An upright pump moves 40 L/min through four equal impellers in series. Design the impeller; heights run from its hub's lower end.

- Head: about 13 m each at 3,500 rpm, clockwise seen from above.
- Shaft: 13.94 mm, with two flats 11.94 mm apart. The hubs are clamped end to end at 24 mm pitch. Peak torque is 1.5 N·m per impeller.
- Chamber: 103 mm bore. Its floor is at 4.5 mm, with a 42 mm inlet; running gap 0.5 mm.
- Above: a fixed disc from 14 mm up, with a 21 mm bore.
- A floating seal ring, 19 mm in bore, surrounds the hub from 17 to 23 mm with 0.2 mm diametral play. The next hub must keep it from lifting off.
- One motor bearing takes the thrust of all four, so keep it low.
- Liquids: tap water, deionised water, 15% glycol.
- 8,000 needed yearly.

Head fixes the diameter. At 3,500 rpm a 92 mm rim moves at 16.9 m/s, and 0.45 u²/g gives 13 m.

The impeller is open toward the chamber floor. Its six backward-curved vanes, 4.5 mm high, stand square on a 2 mm disc, so the wax pattern draws without cores and the tips can be turned to height. Investment casting in 304 suits the curved vanes and the liquids.

Six straight ribs, 1.8 mm high, stand on the disc's back. They spin the water there, which lowers its pressure and so the downward pull on the bearing. They clear the fixed disc by 0.7 mm.

The hub is 24 mm long, so the hubs themselves set the pitch. It is 20 mm across at the bottom and 18.8 mm under the seal ring; the next hub's 20 mm end therefore traps the ring.

Two broached flats drive it. A standard 5 mm key would need a groove 2.3 mm deep, leaving 0.1 mm of the hub's 2.4 mm wall.

The model, in FreeCAD:

```python
"""Impeller. Semi-open, six vanes bent back for clockwise running as seen from the motor; the hubs stack on the shaft's two flats.

z points up, toward the motor; z = 0 lies 6 above the hub's lower end.
"""

import FreeCAD as App
import Part
from FreeCAD import Vector
from math import cos, radians, sin

STAGE_H = 24
SPIGOT, STAGE_FLOOR, TIP_GAP, VANE_H, VANE_ROOT, DISC_T, LEDGE, HUB_DROP = 4, 2.5, 0.5, 4.5, 0.6, 2, 10, 6
BACK_VANE_H = 1.8
BACK_VANE_R = (13, 45)
IMPELLER_D = 92
EYE_D = 42
SLEEVE_D = 20
SHAFT_D = 14
SHAFT_FLATS = 12
STAGE_RING = (26, 19, 6)
STAGE_RING_PLAY = 0.2
Z_AXIS = Vector(0, 0, 1)


def polar(radius, angle, z=0):
    return Vector(radius * cos(radians(angle)), radius * sin(radians(angle)), z)


def turned(profile):
    """A profile (radius, height) revolved about the Z axis."""
    points = [Vector(r, 0, z) for r, z in profile]
    face = Part.Face(Part.makePolygon(points + points[:1]))
    return face.revolve(Vector(0, 0, 0), Z_AXIS, 360)


def prism(curves, span):
    """A closed outline in XY, extruded along Z between two values."""
    face = Part.Face(Part.Wire([curve.toShape() for curve in curves]))
    face.translate(Vector(0, 0, span[0]))
    return face.extrude(Vector(0, 0, span[1] - span[0]))


def around(shape, count, start=0):
    return [shape.rotated(Vector(0, 0, 0), Z_AXIS, start + i * 360 / count) for i in range(count)]


def vanes(count, points, span):
    """Curved vanes 2 thick, each an arc through three points (radius, angle)."""
    start, middle, end = [polar(*point) for point in points]
    circle = Part.Arc(start, middle, end).toShape().Curve
    centre, radius = circle.Center, circle.Radius
    inner = [centre + (p - centre) * ((radius - 1) / radius) for p in (start, middle, end)]
    outer = [centre + (p - centre) * ((radius + 1) / radius) for p in (start, middle, end)]
    # The arc runs counterclockwise; its round ends reach 1 beyond the end points
    start_tip = start - Z_AXIS.cross(start - centre) * (1 / radius)
    end_tip = end + Z_AXIS.cross(end - centre) * (1 / radius)
    vane = prism([
        Part.Arc(inner[0], inner[1], inner[2]),
        Part.Arc(inner[2], end_tip, outer[2]),
        Part.Arc(outer[2], outer[1], outer[0]),
        Part.Arc(outer[0], start_tip, inner[0]),
    ], span)
    return around(vane, count)


def back_vanes(count, start, span):
    """Straight radial vanes 2 thick with round ends."""
    r1, r2 = BACK_VANE_R
    a, b = Vector(r1 + 1, -1, 0), Vector(r2 - 1, -1, 0)
    c, d = Vector(r2 - 1, 1, 0), Vector(r1 + 1, 1, 0)
    vane = prism([
        Part.LineSegment(a, b),
        Part.Arc(b, Vector(r2, 0, 0), c),
        Part.LineSegment(c, d),
        Part.Arc(d, Vector(r1, 0, 0), a),
    ], span)
    return around(vane, count, start)


def vane_roots(part, z):
    """The edges at which vanes stand on a disc's face at this height."""
    # The disc's own edges are full circles with a single vertex
    return [e for e in part.Edges if len(e.Vertexes) == 2 and abs(e.CenterOfMass.z - z) < 0.01]


def shaft(span):
    length = span[1] - span[0]
    bar = Part.makeCylinder(SHAFT_D / 2, length, Vector(0, 0, span[0]))
    flats = Part.makeBox(SHAFT_FLATS, 2 * SHAFT_D, length, Vector(-SHAFT_FLATS / 2, -SHAFT_D, span[0]))
    return bar.common(flats)


# Six back vanes spin the water behind the disc and so lower its pressure: the four stages pull down with 260 N at most, where plain discs would with 1100
tips, hub, top = STAGE_FLOOR - SPIGOT + TIP_GAP, SLEEVE_D / 2, STAGE_H - HUB_DROP
disc, journal = tips + VANE_H, (STAGE_RING[1] - STAGE_RING_PLAY) / 2

part = turned([(0, -HUB_DROP), (hub, -HUB_DROP), (hub, disc), (IMPELLER_D / 2, disc), (IMPELLER_D / 2, disc + DISC_T), (hub, disc + DISC_T),
               (hub, LEDGE - 1), (journal, LEDGE), (journal, top - 0.3), (journal - 0.3, top), (0, top)])
for z, radius in ((disc, 3), (disc + DISC_T, 1)):
    corner = [e for e in part.Edges if isinstance(e.Curve, Part.Circle)
              and abs(e.Curve.Radius - hub) < 0.01 and abs(e.CenterOfMass.z - z) < 0.01]
    part = part.makeFillet(radius, corner)

blades = vanes(6, [(EYE_D / 2 - 1, 0), (33, 45), (IMPELLER_D / 2 - 1.8, 78)], (tips, disc + 0.5))
blades += back_vanes(6, 30, (disc + DISC_T, disc + DISC_T + BACK_VANE_H))
part = part.multiFuse(blades).removeSplitter()
part = part.makeFillet(VANE_ROOT, vane_roots(part, disc) + vane_roots(part, disc + DISC_T))
part = part.cut(shaft((-HUB_DROP, top)))

result = part
Part.show(result)
```
